A clock's hour hand is only 0.5 mm thick but reaches 156 mm from its axis, and the minute hand sweeps 5.5 mm in front of it. This small part joins the hour hand to its shaft and keeps it square.

- Datum: the back face of the hour hand, which has a 6.06 mm hole.
- Hour shaft: 5 mm brass tube, ending 4 mm in front of the datum. A 3.5 mm minute shaft passes through it and on forward.
- The minute hand's back is at 6 mm; a fixed bush ends 2 mm behind the datum. Keep at least 1 mm from both.
- The hand is pushed on by finger at assembly, set to the hour, and must not slip afterwards. It can be pulled off for repair.
- Lean at the tip: 2 mm at most.
- One turn in twelve hours; 20,000 a year.

Lean decides the length. The collet holds the shaft over 4.4 mm, from 0.4 mm behind the hand to the shaft's end. With 0.02 mm of play a side at the mouth that is about 0.26°, or 0.7 mm at the tip.

It is cold-headed from C260 brass, pierced and slit. The bore narrows from 5.04 mm at the mouth to 4.92 mm, and a 2 mm slit forms two jaws that spring open over the 5 mm shaft and grip it. That allows pushing on, setting and pulling off without a screw. A lip with a 4 mm hole stops on the shaft's end, so the height is the same every time, and clears the minute shaft.

The hand is trapped between an 8 mm flange in front and a 6.9 mm rim rolled over behind. The front end stays 1.5 mm from the minute hand, and the rim 1.6 mm from the bush.

CAD program (CadQuery, mm):

```python
"""Hour collet."""

import cadquery as cq

HAND_T = 0.5
COLLET_D = 6
COLLET_L = 4.5
COLLET_FLANGE = (8, 0.6)
COLLET_RIM = (6.9, 0.4)
COLLET_BORE, COLLET_LIP, COLLET_SLIT = (5.04, 4.92), (4, 0.5), 2  # its slit bore closes on the 5 mm hour shaft, and a lip seats on the shaft's end


def collet_profile(rim_d, rim_t):
    """From the mouth of the bore round the rim behind the hand, the flange and the jaws to the lip; z = 0 is the hand's back."""
    (flange_d, flange_t), (mouth, throat), (lip_d, lip_t), r = COLLET_FLANGE, COLLET_BORE, COLLET_LIP, COLLET_D / 2
    return (
        cq.Workplane("XZ")
        .moveTo(mouth / 2, -rim_t)
        .lineTo(rim_d / 2 - 0.2, -rim_t)
        .tangentArcPoint((0.2, 0.2))
        .lineTo(rim_d / 2, 0)
        .lineTo(r, 0)
        .lineTo(r, HAND_T)
        .lineTo(flange_d / 2, HAND_T)
        .lineTo(flange_d / 2, HAND_T + flange_t - 0.2)
        .tangentArcPoint((-0.2, 0.2))
        .lineTo(r, HAND_T + flange_t)
        .lineTo(r, COLLET_L - 0.3)
        .tangentArcPoint((-0.3, 0.3))
        .lineTo(lip_d / 2, COLLET_L)
        .lineTo(lip_d / 2, COLLET_L - lip_t)
        .lineTo(throat / 2, COLLET_L - lip_t)
        .close()
    )


body = collet_profile(*COLLET_RIM).revolve(360, (0, 0), (0, 1))
slit = (
    cq.Workplane("XY", origin=(0, 0, HAND_T + COLLET_FLANGE[1]))
    .box(2 * COLLET_D, COLLET_SLIT, COLLET_L, centered=(True, True, False))
)

result = body.cut(slit)
```
